Water leaves a tap's spout through this insert and runs down an open trough to a lip, from which it must fall as one sheet. Datum: the centre of the insert's front face.

Requirements:
- Seat: round-ended hole 36 × 15 mm, 11 mm deep, ending on a ledge with an opening 33.6 × 12.6 mm. The last 2.5 mm of the hole has a groove 0.5 mm deep all round.
- Trough: 38 mm wide, 50 mm long, its floor 8 mm below the datum.
- Flow 12 L/min. All the water must have joined the sheet, about 5 mm deep, before the lip.
- Held against the water's push, under 1 N, yet drawn out from the front with a wire hook for descaling, many times over.
- Hard drinking water, up to 90 °C.
- 20,000 a year.

The jets have 50 mm in which to fall into the sheet, so they must be slow. 42 hexagonal cells of 2.2 mm, some trimmed at the edges, and one slot give 184 mm², or 1.1 m/s. The jets then fall 10 mm on the way, enough for the top row, which starts 13 mm above the floor.

Acetal stands hot water and repeated bending, and injection moulding forms the cells along the pull. The cells sit in a 2 mm face at 3 mm pitch, which leaves 0.8 mm webs. Behind the face a rim about 1 mm thick guides the insert with 0.1 mm of play.

Two slits on each long side free an 8 mm wide arm with a barb. Each arm bends 0.4 mm over 6.9 mm, a strain of 1.5 × 1.03 × 0.4 / 6.9² = 1.3 percent. The barbs' 45° ramps let go when pulled.

The hook goes through the 2 × 8 mm slot and turns behind the 5 mm web round it.

The part in CadQuery (millimetres):

```python
"""Straightener. The origin is the centre of its front face, which looks to +Z; its height runs along Y."""

from math import cos, radians, sin, tan
import cadquery as cq

WINDOW_W = 36
WINDOW_H = 15
WINDOW_DEPTH = 11
CATCH_W = 2.5
GRID_T, CELL, CELL_PITCH = 2, 2.2, 3
GRID_RIM, GRID_BARB, GRID_RAMP, ARM_W, ARM_SLIT = 1, 0.4, 45, 8, 1.2  # two snap arms, ramped to let go
KEY_WEB, KEY_W, KEY_H = 5, 2, 8  # it is drawn out for descaling by a hook, turned behind the slot in its middle web
PLAY = 0.1  # of the straightener in its hole
GRID_CREST = CATCH_W - WINDOW_DEPTH - GRID_BARB / tan(radians(GRID_RAMP))


def arm_slits():
    depth = WINDOW_DEPTH - GRID_T
    return (
        cq.Workplane("XY", origin=(0, 0, -WINDOW_DEPTH))
        .rarray(ARM_W + ARM_SLIT, 1, 2, 1)
        .rect(ARM_SLIT + 2 * depth * tan(radians(1)), 2 * WINDOW_H)
        .extrude(depth, taper=1)
    )


width, height = WINDOW_W - PLAY, WINDOW_H - PLAY
honeycomb = (
    cq.Workplane(cq.Plane(origin=(0, 0, 0), xDir=(0, -1, 0), normal=(0, 0, 1)))  # cells stand on a corner
    .pushPoints([(row * CELL_PITCH * sin(radians(60)), (k + row % 2 / 2) * CELL_PITCH) for row in range(-2, 3) for k in range(-6, 6)])
    .polygon(6, CELL / cos(radians(30)))
    .extrude(-GRID_T)
    .intersect(cq.Workplane("XY").slot2D(width - 2 * GRID_RIM - 0.2, height - 2 * GRID_RIM - 0.2).extrude(-GRID_T))
    .cut(cq.Workplane("XY").rect(KEY_WEB, height).extrude(-GRID_T))
    .union(cq.Workplane("XY").slot2D(KEY_H, KEY_W, 90).extrude(-GRID_T))
)
cells = honeycomb.solids().filter(lambda cell: cell.Volume() > CELL**2 / 3 * GRID_T)

widest = cq.Workplane("XY", origin=(0, 0, GRID_CREST))
grid = widest.slot2D(width, height).extrude(-GRID_CREST, taper=0.5)
grid = grid.union(widest.slot2D(width, height).extrude(-WINDOW_DEPTH - GRID_CREST, taper=3))

# a barb on each arm, whose ramp bears on the groove's edge
root, crest = height / 2 - 0.2, WINDOW_H / 2 + GRID_BARB
barbs = (
    cq.Workplane("YZ")
    .polyline([(root, GRID_CREST + (crest - root) / tan(radians(GRID_RAMP))), (root, -WINDOW_DEPTH), (crest, GRID_CREST)])
    .close()
    .extrude(ARM_W / 2, both=True)
    .mirror("XZ", union=True)
)
cavity = (
    cq.Workplane("XY", origin=(0, 0, -WINDOW_DEPTH))
    .slot2D(width - 2 * GRID_RIM, height - 2 * GRID_RIM)
    .extrude(WINDOW_DEPTH - GRID_T, taper=0.6)
)

result = grid.union(barbs).cut(cavity).cut(arm_slits()).cut(cells)
```
